Two steel valve plates lie face to face in a compressor head, with two spring reeds between them. Your part fills the rest of that layer and seals it. Datum: the cylinder's axis; mm.

- Plates: 88 across, ears of 11 radius, four M8 screws on a 100 circle at 45 degrees to x.
- Reeds: 0.4 thick, centred on y = 15 and y = -15. Each is 13 wide from x = -32 to 20.5, with a round tip, and has a root 18 wide from x = -32 to -25. The plates must grip the roots; pins already locate them.
- Each reed swings into a pocket in one plate, x = -22 to 22, 20 wide, with 4.5 corners. Air passes beside the reed there.

One reed serves the inlet, the other the outlet, at up to 0.9 MPa and about 200 °C; no air may cross between them. 800 a year, two to a machine.

The plates have to grip the reeds' roots and this gasket at the same time, so both must be equally thick. A thicker gasket would leave the roots loose; a thinner one would leak. That means 0.4 mm in all, film included. Aluminium 1050 with a PTFE film stands the 200 °C and seals against ground steel.

Each side has one window made of two shapes. The first is the reed's outline with 0.2 mm of play around the root and along the sides, so the reeds drop in without lying on the gasket. Its 9 mm holes let it shift 0.5 mm about the screws, so it may come to rest against a root, which is gripped anyway; the swinging blade stays clear. The second is the pocket's full 44 x 20 mm, which leaves 3.5 mm for air on each side of the reed.

A web 10 mm wide remains between the two windows and parts inlet from outlet. At the roots' outer corners, where the ears broaden it, the rim is still 6.7 mm wide. Laser cutting makes these outlines without a die; the film is applied afterwards, so the bare sheet must be thinner than 0.4 mm by the film on both faces.

CAD program (FreeCAD, mm):

```python
"""Middle gasket."""

import FreeCAD as App
import Part
from FreeCAD import Vector

BOTH = (1, -1)
BOLT_R = 50
SEAT_R = 44
REED_T = 0.4
REED_Y = 15
REED_ROOT = -22
REED_TIP = 20.5
POCKET = (-2 * REED_ROOT, 20, 4.5)
FOIL = REED_T  # the gasket is as thick as the reeds

Z = Vector(0, 0, 1)


def upright_edges(shape):
    return [e for e in shape.Edges if abs(e.tangentAt(e.FirstParameter).z) > 0.99]


def at_bolts(radius, t):
    """A cylinder at each bolt, with the bolts on the X and Y axes."""
    cylinder = Part.makeCylinder(radius, t, Vector(-BOLT_R, 0, 0))
    return [cylinder.rotated(Vector(), Z, angle) for angle in (0, 90, 180, 270)]


def eared(t, radius, ear=11, hole=9):
    """A round flange with an ear at each bolt."""
    flange = Part.makeCylinder(radius, t).multiFuse(at_bolts(ear, t)).removeSplitter()
    # the only upright edges are the corners between flange and ears
    flange = flange.makeFillet(5, upright_edges(flange))
    return flange.cut(at_bolts(hole / 2, t)).rotated(Vector(), Z, 45)


def rounded_plate(length, width, radius, t):
    plate = Part.makeBox(length, width, t, Vector(-length / 2, -width / 2, 0))
    return plate.makeFillet(radius, upright_edges(plate))


def reed(t, play=0):
    r = 13 / 2 + play
    start = REED_ROOT - 10 + r
    end = REED_TIP - r
    blade = Part.makeBox(end - start, 2 * r, t, Vector(start, -r, 0))
    tips = [Part.makeCylinder(r, t, Vector(x, 0, 0)) for x in (start, end)]
    root = rounded_plate(7 + 2 * play, 18 + 2 * play, 1, t)
    root = root.translated(Vector(REED_ROOT - 6.5, 0, 0))
    return blade.multiFuse(tips + [root]).removeSplitter()


window = reed(FOIL, 0.2).fuse(rounded_plate(*POCKET, FOIL)).removeSplitter()

result = eared(FOIL, SEAT_R)
for s in BOTH:
    result = result.cut(window.translated(Vector(0, s * REED_Y, 0)))

Part.show(result)
```
